Eleven thin leads leave the closed electronics bay of a prosthetic knee through a notch in the wall of its cover. This part fills the notch and keeps water out.

The notch is open at one edge, 32 mm wide there and 6 mm deep. Its flanks draw in by 4 degrees and its inner corners have 1 mm radii. The wall is 2 mm thick. When the cover goes on, the notch slides over the part, whose open side rests on a foam gasket.

Seen along the leads from inside the bay, with the open edge down, and from the middle of that edge, all lie 3.25 mm deep at 1.5 mm pitch: four of 0.8 mm centred 10.5 mm to the right, three of 1 mm centred 1 mm to the right, and four of 1 mm centred 10.5 mm to the left.

Rain and sweat; 400 a year.

The part has to give way as the cover slides on and then press on everything round it, so it is pressed in NBR, parted at its flange.

Its body has the shape of the notch but is 0.25 mm larger on the flanks and at the top. The 4 degree taper lets it enter freely and tighten only over the last 3.6 mm. The base stays flat for the gasket.

Each lead has its own hole, 0.2 mm smaller than the lead: 0.6 mm for the leads of 0.8 mm and 0.8 mm for those of 1 mm. One shared opening would leave gaps between the leads. Holes of the leads' own diameter wouldn't surely seal: the notch narrows the rubber by 0.5 mm in 32.5, about 1.5%, and the foam gives way under the squeeze from the top, so a hole closes by a few hundredths of a millimetre, less than pressed holes vary. The webs between the holes are 0.7 mm or more. Each lead is drawn through before its plug is fitted, bare end first and wet with soapy water.

A flange 1 mm thick reaches 1 mm past the notch on the inside of the bay, so a pull on the leads from outside can't draw the part through. The body runs 0.5 mm past the outer face of the wall, so the whole wall bears on rubber.

The model, in build123d:

```python
"""Bay grommet, from the middle of its open edge: x to the left as seen from inside the bay, y into the notch, z out of the bay."""

import math
from build123d import *

BAY_X = -33
WALL = 2
GASKET_T = 2
GASKET_SQUEEZE = 0.65
BAY_LEADS = {"angle": (8.5, 4, 0.8), "cell": (-1, 3, 1), "servo": (-12.5, 4, 1)}  # for each row of leads: its middle, on the scale of BAY_GROMMET_Y, their number and their diameter
CORE_PITCH, GROMMET_SQUEEZE, GROMMET_FLANGE, GROMMET_LEAN = 1.5, 0.25, 1, 4
CORE_SQUEEZE = 0.2  # each hole is this much smaller than its lead, to seal on it
BAY_GROMMET, BAY_GROMMET_Y = (16, 6), -2  # half width and height of its notch
MAIN_BOARD = ((-19.5, -23, 19.5, 23), 1.6, ((-16.5, 0), (16.5, 0), (-16.5, -12), (16.5, -12)))
SPACER = 2


def sin(a):
    return math.sin(math.radians(a))


def tan(a):
    return math.tan(math.radians(a))


def outline(*corners, straight=False):
    """A polygon; a corner's third number is its radius, or with straight its chamfer."""
    turns = []
    for before, corner, after in zip(corners[-1:] + corners[:-1], corners, corners[1:] + corners[:1]):
        here, size = Vector(*corner[:2]), corner[2] if len(corner) > 2 else 0
        a, b = (Vector(*before[:2]) - here).normalized(), (Vector(*after[:2]) - here).normalized()
        half = a.get_angle(b) / 2
        back = size if straight or not size else size / tan(half)
        turns.append((here + a * back, here + (a + b).normalized() * (size / sin(half) - size) if size and not straight else None, here + b * back))
    with BuildSketch() as sketch:
        with BuildLine():
            for (start, middle, end), following in zip(turns, turns[1:] + turns[:1]):
                if middle is not None:
                    ThreePointArc(start, middle, end)
                elif start != end:
                    Line(start, end)
                if (end - following[0]).length > 1e-6:
                    Line(end, following[0])
        make_face()
    return sketch.sketch


def rod(at, along, d, length, taper=0.0):
    """A round boss or bore; taper is its draft."""
    plane = Plane(at, z_dir=along)
    return Solid.make_cone(d / 2, d / 2 - length * tan(taper), length, plane) if taper else Solid.make_cylinder(d / 2, length, plane)


Z = Vector(0, 0, 1)
BOARD_FACE = BAY_X - SPACER - MAIN_BOARD[1]
COLLAR_X = BAY_X - GASKET_T + GASKET_SQUEEZE


def notch(sizes, grow=0.0):
    """The notch for a grommet, standing on the rim of its wall."""
    half, height = sizes[0] + grow, sizes[1] + grow
    top = half - height * tan(GROMMET_LEAN)
    return outline((half, 0), (top, height, 1 + grow), (-top, height, 1 + grow), (-half, 0))


def side_by_side(middle, count, pitch=CORE_PITCH):
    return [middle + (k - (count - 1) / 2) * pitch for k in range(count)]


BAY_CORE_X = BOARD_FACE - 1
sizes = BAY_GROMMET
wall = WALL + 0.1
cores = [(BAY_GROMMET_Y - y, COLLAR_X - BAY_CORE_X, d - CORE_SQUEEZE) for middle, count, d in BAY_LEADS.values() for y in side_by_side(middle, count)]

with BuildPart() as part:
    extrude(notch(sizes, GROMMET_SQUEEZE), wall + GROMMET_FLANGE / 2, dir=Z)
    extrude(notch(sizes, GROMMET_FLANGE), GROMMET_FLANGE, dir=-Z)
    add([rod((x, y, -GROMMET_FLANGE), Z, d, wall + 2 * GROMMET_FLANGE) for x, y, d in cores], mode=Mode.SUBTRACT)

result = part.part
```
